Where a drone's boom passes under the wing, this fairing fills the gap and hides the fittings between them. Measured from the boom's axis midway between its rotors, with y aft, the boom is an oval 42 mm wide that rises 27 mm above the axis. The wing's underside is about 34 mm up at y = −22, 32 mm at y = 60 and 29 mm at y = 235. Fittings 12.8 mm wide rise from boom to wing between y = 32 and 179, with a connector among them. On the side toward the body a latch's pull knob, 14 mm across, hangs under the wing at y = 160, 12 to 18 mm above the boom's axis and 31 mm beside it. Another fairing, 46 mm wide and 33.5 mm high with well-rounded upper corners, ends at y = −22 and should be continued aft to about y = 235. Only air loads act on it, in sun and rain; 80 are wanted each year.

The fittings pass through this piece without loading it, so it can be a light shell. ASA stands sunlight, and at 80 a year filament printing needs no tool. It prints standing on its front end, 257 mm tall.

The outside is 46 mm wide to carry on the line of the fairing ahead, and clears the latch's knob by 1 mm. The upper corners are square, and stand about 4 mm outside the rounded ones ahead. An open front end would leave an opening up to 3 mm wide at each, where rain can blow in toward the connector, so a web 1.4 mm thick closes that end, from roof and flanks down to the boom's seat. Once it is fitted, the corners are blended into the fairing ahead with filled epoxy, which carries on the line. Its top falls from 31.5 to 28.6 mm and stays about half a millimetre or more below the wing, so the wing never rests on it. The walls are 1.4 mm.

Up to 7 mm above the boom's axis the flanks thicken into a foot that follows the boom's side and is bonded to it. Beside the boom the seat leaves 0.05 mm at the axis, and about 0.45 mm from 4 mm up, for filled epoxy. Over the boom's crown the web leaves the same 0.45 mm for filled epoxy, which seals it. Behind the web the roof stands 3.1 mm clear; the gap falls to 0.45 mm along the last 22 mm, where the seat thins the roof to 1.15 mm at the rear end.

A slot 14.8 mm wide, from y = 29 to 183, clears the fittings by 1 mm on each side. Four short lugs stand 2.5 mm off the flanks near the top.

CAD program (CadQuery, mm):

```python
"""Pylon. Fairs the boom into the wing's underside, and covers the hangers."""

import math
import cadquery as cq

GLUE = 0.05
LUG, NOTCH = 12.8, (29, 183)
TUBE = (21, 27)  # half width, height above the parting
DRAFT = 0.04
SADDLE = (-22, 23)  # rear end, half width
PYLON_END, PYLON_TOP, FAIRING_WALL, FAIRING_FOOT = 235, (31.5, 28.6), 1.4, 7  # the foot follows the boom's flank, and is bonded to it
PYLON_LUGS, PYLON_LUG = (5, 205), (22, 2.5, 11)  # length, height off the flank, depth


def arch(half, high, n=24):
    """The upper half of a boom's section, from rim to rim, through points at equal angles."""
    points = []
    for k in range(n + 1):
        c, s = math.cos(math.pi * k / n), math.sin(math.pi * k / n)
        points.append(((half - DRAFT * high * s) * c, high * s))
    rise = high * math.pi / n  # per stretch, at the rims
    return cq.Workplane("XZ").spline(
        points,
        tangents=[(-DRAFT * rise, rise), (-DRAFT * rise, -rise)],
        parameters=[float(k) for k in range(n + 1)],
        scale=False,
    )


def fairing(wall, foot):
    """The pylon's outline (no wall), or the room inside its wall."""
    front = SADDLE[0] + wall  # the room starts behind a web, which keeps rain out at the corners
    half = SADDLE[1] - wall
    return (
        cq.Workplane("YZ")
        .workplane(offset=-half)
        .polyline([(front, foot), (PYLON_END, foot), (PYLON_END, PYLON_TOP[1] - wall), (front, PYLON_TOP[0] - wall)])
        .close()
        .extrude(2 * half)
    )


def boom_seat(length):
    """What a fairing leaves free: it sits on the boom's trimmed rim, with room for filled epoxy above."""
    half, high = TUBE[0] + 0.45, TUBE[1] + 0.45
    return (
        arch(half, high)
        .lineTo(-half, -10)
        .lineTo(half, -10)
        .close()
        .extrude(length)
        .intersect(cq.Workplane("XY").box(2 * (TUBE[0] + GLUE), 700, 100))
    )


hanger_slot = (
    cq.Workplane("XY")
    .box(LUG + 2, NOTCH[1] - NOTCH[0], 40, centered=(True, True, False))
    .edges("|Z")
    .fillet(3.5)
    .translate((0, (NOTCH[0] + NOTCH[1]) / 2, 0))
)

pylon = (
    fairing(0, 0)
    .cut(fairing(FAIRING_WALL, FAIRING_FOOT))
    .cut(boom_seat(300))
    .cut(boom_seat(-300))
    .cut(hanger_slot)
)

length, proud, depth = PYLON_LUG
flank = SADDLE[1] - 0.5
for y in PYLON_LUGS:
    for s in (1, -1):
        lug = (
            cq.Workplane("XY")
            .workplane(offset=PYLON_TOP[1] - depth)
            .polyline([
                (s * (flank + out), y + along)
                for out, along in ((0, -length / 2), (proud + 0.5, 4 - length / 2), (proud + 0.5, length / 2 - 4), (0, length / 2))
            ])
            .close()
            .extrude(depth)
        )
        pylon = pylon.union(lug)

result = pylon
```
